Two ring-shaped current transformers sit round the neck below each of the breaker's bushings. This part is the floor that they stand on.

It drops over the neck's top flange, 444 mm across, and lands on a ledge 490 mm across. A step of 444 mm on the ledge centres it. Three M8 screws on a 468 mm circle run down inside the transformers into the ledge and clamp the whole stack.

The transformers rest on a rubber ring, 476 mm inside and 584 mm outside, and weigh up to 125 kg together. A round sheet cover encloses them: 620 mm outside, 3 mm wall, with its lower edge 3 mm above the ledge. It has to be centred here.

The neck leans by up to about 32°. A conductor with 3,000 A at 60 Hz runs through the middle. Outdoor air, heavy pollution. 1,800 a year.

The floor has to reach well past its ledge, carry the stack and locate the cover. It is a flat ring of 5052-H32 aluminium, 6 mm thick, 446 mm inside and 620 mm outside. A steel ring round 3,000 A would be magnetised at 60 Hz and run warm; this alloy isn't, and it stands the weather bare.

The bore leaves 1 mm all round on the 444 mm step, and also passes the neck's flange. Three 9 mm holes take the clamping screws.

The rubber ring's middle lies 20 mm outside the ledge. Under the weight alone the plate bends with 1,230 x 20 / 9,240 = 3 MPa; the screws' clamping adds to that.

The ring is laser-cut. Then a rebate, 3 mm deep and 3.5 mm wide, is turned round the upper edge. The cover's wall drops into it with 0.5 mm of play, so it is centred without screws.

The part in CadQuery (millimetres):

```python
"""CT plate."""

import cadquery as cq

CLEARANCE = {4: 4.5, 5: 5.5, 6: 6.6, 8: 9, 10: 11, 12: 13.5, 16: 18, 20: 22}
CT_PLATE_T = 6
CT_BORE_R = 223
CT_SCREW_R = 234
CT_SCREWS = 3
CT_COVER_R = 310
CT_COVER_T = 3
CT_REBATE = 3

seat_r, seat = CT_COVER_R - CT_COVER_T - 0.5, CT_PLATE_T - CT_REBATE

result = (
    cq.Workplane("XY")
    .circle(CT_COVER_R)
    .extrude(seat)
    .faces(">Z")
    .workplane()
    .circle(seat_r)
    .extrude(CT_REBATE)
    .faces(">Z")
    .workplane()
    .hole(2 * CT_BORE_R)
    .polarArray(CT_SCREW_R, 90, 360, CT_SCREWS)
    .hole(CLEARANCE[8])
)
```
